- Sets the height of a ball bearing above a gear in the turning drive of a palletizing robot.
- Both sit on an 80 mm sleeve and turn with it at up to about 650 rpm, in grease.
- Datum: the gear's face round the sleeve. The bearing's inner ring must rest 17 mm above it.
- That ring measures 80 inside and 87 outside; the fixed outer ring starts at 93.
- Six screw heads, 13 across, stand on the gear on a 128 circle.
- The gears are straight-cut, so only the bearing's own weight rests here.
- One per robot, 150 a year.

With hardly any load, plain C45 is enough. The part is a simple ring turned from tube and blackened.

Its length is the one size that matters: 17 mm, which puts the bearing at its height. The bore is 80.2, so the ring slides over the 80 mm sleeve without needing a fit of its own.

I make the outside 87, the same as the bearing's inner ring. That supports the ring's whole face and still leaves 3 mm all round to the fixed outer ring. It also stays well inside the screw heads, whose inner edges lie on a 115 mm circle. The wall is 3.4 mm. Small 0.3 mm chamfers take off the burrs and leave nearly all of the end faces to bear.

The part in OpenSCAD (millimetres):

```openscad
// Gear spacer.

$fn = 192;

GEAR_BEARING_BORE = 80;
GEAR_LOW = 310;
GEAR_ROOM = 343;
WHEEL_WEB = 16;

edge = 0.3;
outer = (GEAR_BEARING_BORE + 7) / 2;
bore = (GEAR_BEARING_BORE + 0.2) / 2;
width = GEAR_ROOM - GEAR_LOW - WHEEL_WEB;

// corners (radius, z); edges that stand out are chamfered
rotate_extrude()
    polygon([
        [bore + edge, 0],
        [outer - edge, 0],
        [outer, edge],
        [outer, width - edge],
        [outer - edge, width],
        [bore + edge, width],
        [bore, width - edge],
        [bore, edge]
    ]);
```
